This sliding part carries a felt marker upright in a drawing robot, 50,000 a year. Heights are from the paper, with the part raised. The marker is 10 mm across, with a shoulder at 19.5 mm and an 8 mm nose below it. It is pushed in from above by hand and must stay put. The part drops by up to 5.4 mm in two guides, both tapering 0.6 degrees a side: one is 14.0 mm wide at 35.5 mm and narrows downward to a ledge at 12.3 mm, the other is 13.8 mm wide at 62 mm and narrows upward to a roof at 73.4 mm, whose 10.4 mm hole lets the marker through and steadies it. A cam lifts it at 41.7 mm, between 9.6 and 13.3 mm from the axis, with 0.5 N. A servo stands 14 mm from the axis. A spring of 14.2 mm inner diameter presses down from above.

It must slide, spring and take a rubbing cam, which points to acetal. It is injection moulded and parted at the flange, so its outside tapers both ways, as the guides do.

- **Flange:** 27 mm across and 1.6 mm thick. It covers the cam's full width and still clears the servo by 0.5 mm. The spring sits on its upper face, around the tube.
- **Tube:** 13.8 mm across at the flange, it reaches from 18 to 72.9 mm. When fully lowered, 5.5 mm of it is still in the upper guide.
- **Grip:** the lower 8 mm is slit into six jaws that close 0.15 mm a side on the barrel. Over some 6 mm of free length this strains them by about 1 %, which acetal springs back from. They are thinner than the tube, so they can open without touching the guide.
- **Stop:** an inner lip, 8.4 mm wide, carries the marker's shoulder and sets the tip's height.

CAD program (OpenSCAD, mm):

```openscad
// Pen sleeve. Drawn where it stands, raised. Its lower end is slit into springy jaws, which stand clear of the guide.

$fn = 96;
eps = 0.01;

PLAY = 0.1;  // between the marker and the bore at the jaws' root, on each side
DRAFT = 0.6;
LEAN = tan(DRAFT);
LEAD_IN = 0.3;
PEN_D = 10;
SLEEVE_R = 6.9;
SLEEVE_BOTTOM = 18;
SLEEVE_TOP = 72.9;
SLEEVE_LIP = 1.5;
FLANGE_R = 13.5;
FLANGE_T = 1.6;
JAWS = 6;
JAW_L = 8;
JAW_T = 1;
JAW_SLIT = 1.2;
JAW_PINCH = 0.15;
SERVO_Z = 32;
CAM_R = 7;
CAM_THROW = 2.7;
FLANGE_Z = SERVO_Z + CAM_THROW + CAM_R;

// The pen sleeve is drafted both ways from its flange.
function sleeve_radius(z) =
    SLEEVE_R - LEAN * max(FLANGE_Z - z, z - FLANGE_Z - FLANGE_T, 0);

PEN_SHOULDER = SLEEVE_BOTTOM + SLEEVE_LIP;

top = FLANGE_Z + FLANGE_T;
root = SLEEVE_BOTTOM + JAW_L;
high = sleeve_radius(SLEEVE_TOP);

// The bore narrows downward to the jaws, which close on the marker just above the lip that its shoulder rests on.
grip = PEN_D / 2 - JAW_PINCH;
free = PEN_D / 2 + PLAY;
mouth = free + (SLEEVE_TOP - root) * LEAN;

module sleeve() {
    rotate_extrude()
        polygon([
            // outside, upward
            [PEN_D / 2 + JAW_T - 0.2, SLEEVE_BOTTOM],
            [PEN_D / 2 + JAW_T + PLAY, root],
            [sleeve_radius(root), root + LEAD_IN],
            [SLEEVE_R, FLANGE_Z],
            [FLANGE_R, FLANGE_Z],
            [FLANGE_R - 0.1, top],
            [SLEEVE_R, top],
            [high, SLEEVE_TOP - 1],
            [high - 0.35, SLEEVE_TOP],
            // bore, downward
            [mouth + 0.1, SLEEVE_TOP],
            [mouth, SLEEVE_TOP - 0.15],
            [free, root],
            [grip + 0.02, PEN_SHOULDER + 1],
            [grip, PEN_SHOULDER],
            [4.2, PEN_SHOULDER],
            [4.2, SLEEVE_BOTTOM]
        ]);
}

// A slit through one side of the wall, which narrows upward.
module slit() {
    height = JAW_L - 0.2;
    low_y = JAW_SLIT / 2 + LEAN * eps;
    high_y = JAW_SLIT / 2 - LEAN * height;
    translate([PEN_D / 2 - 2, 0, SLEEVE_BOTTOM])
        rotate([90, 0, 90])
            linear_extrude(height = 4)
                polygon([[-low_y, -eps], [low_y, -eps], [high_y, height], [-high_y, height]]);
}

difference() {
    sleeve();
    for (i = [0 : JAWS - 1])
        rotate([0, 0, i * 360 / JAWS])
            slit();
}
```
